- Hollow drive shaft that carries one wrist motor's torque along a robot's forearm, with a second shaft turning inside it.
- All positions run from its front end.
- Mitre gear, D-shaped bore 20 mm with its flat 9.2 mm from the axis: 1 to 12 mm.
- Ball bearings with 20 mm bores: 12 to 19 mm and 480.5 to 487.5 mm.
- Belt pulley, same D-shaped bore, flat on the same side: 487.5 to 503.5 mm.
- Inner shaft: 12 mm, in three needle bearings of 16 mm outside diameter and 14 mm length, starting at 0, 363.5 and 489.5 mm.
- Thrust washers of 12 by 20 mm run on both end faces, 503.5 mm apart.
- Torque 1.3 N m, peaks 3.8 N m; up to 5,000 rpm.
- 300 a year.

Everything outside fits 20 mm, so one plain diameter serves the whole length. That allows thick-walled tube, sawn and ground centreless, with no shoulders to turn on a slender part.

The 14.6 mm bore clears the inner shaft by 1.3 mm all round. It is reamed to 16 mm for the needle bearings: 14 mm deep in front and 140 mm at the rear, where one seat serves both the end bearing and the one further in.

Flats 0.8 mm deep carry the torque. They leave 1.2 mm of wall over the needle seats. Even there the stress is only about 3,800 / (2 × 254 × 1.2) = 6 MPa at peak.

Between its ball bearings, 468.5 mm apart, the tube alone whirls at about 13,600 rpm, well over the 5,000 it runs at.

The end faces are ground to length because the washers run on them. The outside tapers by 0.25 mm over the last 1.5 mm, to lead it into the bearings.

The part in CadQuery (millimetres):

```python
"""Outer shaft. It lies along z with its front end at z = 24; z = 0 is the apex of its mitre gear."""

import cadquery as cq

FOREARM = 740
LEAD_IN = 0.5

PLATE_BACK = 56
FLAT = 0.8  # every D-shaped seat has a flat of this depth
BELT_PITCH = 5
PULLEY_TEETH = 24
PULLEY_LENGTH = 16
WRIST_BELT, TAKE_UP = 475, 10  # an idler takes up so much of each wrist belt
WRIST_SPAN = (WRIST_BELT - TAKE_UP - PULLEY_TEETH * BELT_PITCH) / 2
APEX = FOREARM - WRIST_SPAN
LARGE_BACK = 36
SMALL_BACK = 23
OUTER_SHAFT = (20, 14.6, SMALL_BACK + 1, APEX - PLATE_BACK + PULLEY_LENGTH)  # diameter, bore, from, to
SHAFT_LEAD = (0.25, 1.5)  # off the diameter, over this length
NEEDLE, STEADY_DEPTH = (12, 16, 14), 140  # a third needle bearing, so deep in the outer shaft, puts the inner shaft's whirling speed over 11000 rpm

d, bore, start, end = OUTER_SHAFT
less, length = SHAFT_LEAD
seat = NEEDLE[1]


def flat(z0, z1):
    return (
        cq.Workplane("XY", origin=(d / 2 - FLAT, 0, z0))
        .box(FLAT + 0.5, d, z1 - z0, centered=(False, True, False))
    )


# A ground shaft whose ends taper, to lead it into its bearings.
outside = [
    ((d - less) / 2, start),
    (d / 2, start + length),
    (d / 2, end - length),
    ((d - less) / 2, end),
]

# The bore, with a needle seat and its lead-in at each end.
inside = [
    (seat / 2 + LEAD_IN, end),
    (seat / 2, end - LEAD_IN),
    (seat / 2, end - STEADY_DEPTH),
    (bore / 2, end - STEADY_DEPTH),
    (bore / 2, start + NEEDLE[2]),
    (seat / 2, start + NEEDLE[2]),
    (seat / 2, start + LEAD_IN),
    (seat / 2 + LEAD_IN, start),
]

result = (
    cq.Workplane("XZ")
    .polyline(outside + inside)
    .close()
    .revolve(360, (0, 0, 0), (0, 1, 0))
    .cut(flat(start - 8, LARGE_BACK))
    .cut(flat(end - PULLEY_LENGTH, end + 8))
)
```
